The strongest lens barrel of a microscope screws into a turret by an M14 x 0.75 thread, 4.5 mm deep, and seats on a face 17 mm across. Depths run down from that face. The specimen lies at 27.5 mm. Two cemented lenses, 7 mm in diameter, with a 5.5 mm spacer between them, form a stack 11.9 mm long, whose flat front face must stand at 24 mm. A ring with an M10.5 x 0.5 thread, 2 mm thick, clamps the stack from the front.

Just behind the glass the light must be limited to 5.2 mm. The field seen is only about 0.5 mm across, so the lenses must run true to the thread. Pupils screw the part in by hand; 20,000 a year.

The clamping ring sits in front of the glass, so the barrel ends at 26 mm, flush with it, and leaves 1.5 mm over the specimen. The lenses go in from the tip, into a 7.03 mm bore that centres them closely, and stop on a shoulder at 12.1 mm. The 5.2 mm hole through that shoulder is the light stop, so no separate piece is needed. Above it the bore opens to 10.8 mm, which keeps the wall away from the light and leaves the stop 1 mm thick.

Brass C360 turns cleanly to fine threads and close bores. The body is 12.5 mm across, giving 1 mm of wall around the ring's thread. A short chamfer leads the glass past the end of that thread.

At the top a cone widens to an 18 mm flange, knurled for the fingers, which covers the 17 mm seat. The thread is relieved at the shoulder so that the flange seats squarely. Outside it is nickel plated; inside, the 10.8 mm bore above the stop is painted matt black. The lens bore and the ring's thread are kept free of paint: a film of only 0.015 mm on the wall would use up the 0.03 mm of play around the lenses.

CAD program (FreeCAD, mm):

```python
"""Objective 20x. Its origin is its shoulder; the lenses go in from the tip."""

from math import cos, pi, sin

import FreeCAD as App
import Part
from FreeCAD import Vector

EDGE = 0.3  # chamfer of turned edges
RELIEF_W = 1.3
RELIEF_DEEP = 0.55
EXTRA_FINE = 0.5
KNURL_DEEP = 0.2
OBJECTIVES = {"20x": 26, "10x": 14.5, "5x": 9}  # length from the shoulder
SET_BACK = {"20x": 0, "10x": 0, "5x": 7.5}
OBJ_THREAD = 14
OBJ_THREAD_L = 4.5
OBJ_D = 12.5
OBJ_FLANGE_D = 18
OBJ_FLANGE_T = 2
OBJ_CONE = 5
OBJ_KNURLS = 72
LENS_D, LENS_T, CELL_PLAY, SPACER_L = 7, 3.2, 0.03, 5.5  # LENS_T: from a doublet's flat face to its seat; the 20x has two, and a spacer
RING_THREAD = 10.5
RING_T = 2
RING_SPARE, RING_RUN_OUT, CELL_LEAD = 0.2, 1, 0.2  # thread beyond the ring, its run-out, and the chamfer that leads the glass in
OBJ_BORE, OBJ_CLEAR, OBJ_STOP_T = 10.8, 5.2, 1  # the stop behind the glass gives apertures of 0.30, 0.15 and 0.08


def band(d, low, high, edge=EDGE):
    """The corners of a turned band with both edges chamfered."""
    return (d / 2 - edge, low), (d / 2, low + edge), (d / 2, high - edge), (d / 2 - edge, high)


def spigot(d, shoulder, end, width=RELIEF_W, deep=RELIEF_DEEP):
    """The corners of a male thread, from its relief at the shoulder to its chamfered end."""
    way = 1 if end > shoulder else -1
    neck = shoulder + way * width
    return (d / 2 - deep, shoulder), (d / 2 - deep, neck), (d / 2, neck), (d / 2, end - way * deep), (d / 2 - deep, end)


def star(tip, root, count):
    """The corners of an outline with so many points."""
    return [(r * cos(pi * k / count), r * sin(pi * k / count)) for k, r in enumerate((tip, root) * count)]


def knurl(d, count, low, high, deep=KNURL_DEEP):
    """What a straight knurl presses out of a band between these heights."""
    corners = [Vector(x, y, low) for x, y in star(d / 2 + deep / 4, d / 2 - deep, count)]
    outline = Part.makePolygon(corners + corners[:1])
    core = Part.Face(outline).extrude(Vector(0, 0, high - low))
    return Part.makeCylinder(d, high - low, Vector(0, 0, low)).cut(core)


def lens_seats(power):
    """The heights of the front lens's flat face and of the stop on which the last lens bears."""
    front = SET_BACK[power] + RING_T - OBJECTIVES[power]
    return front, front + LENS_T + (SPACER_L + LENS_T) * (power == "20x")


power = "20x"

tip, cell, minor = -OBJECTIVES[power], (LENS_D + CELL_PLAY) / 2, (RING_THREAD - EXTRA_FINE) / 2
front, stop = lens_seats(power)
mouth = front + RING_SPARE + RING_RUN_OUT
profile = [
    (RING_THREAD / 2, tip),
    *band(OBJ_D, tip, 0)[:2],
    (OBJ_D / 2, -OBJ_CONE),
    (OBJ_FLANGE_D / 2, -OBJ_FLANGE_T),
    *band(OBJ_FLANGE_D, tip, 0)[2:],
    *spigot(OBJ_THREAD, 0, OBJ_THREAD_L),
    (OBJ_CLEAR / 2, OBJ_THREAD_L),
    (OBJ_CLEAR / 2, stop),
    (cell, stop),
    (cell, mouth + CELL_LEAD),
    (cell + CELL_LEAD, mouth),
    (minor, mouth),
    (minor, front + RING_SPARE),
    (RING_THREAD / 2, front + RING_SPARE),
]
outline = Part.makePolygon([Vector(r, 0, z) for r, z in profile + profile[:1]])
barrel = Part.Face(outline).revolve(Vector(0, 0, 0), Vector(0, 0, 1), 360)
barrel = barrel.cut(knurl(OBJ_FLANGE_D, OBJ_KNURLS, -OBJ_CONE, 0))
if stop < 0:  # the long barrels are opened out behind the stop
    floor = stop + OBJ_STOP_T
    bore = Part.makeCylinder(OBJ_BORE / 2, OBJ_THREAD_L - floor, Vector(0, 0, floor))
    barrel = barrel.cut(bore)

result = barrel.removeSplitter()
Part.show(result)
```
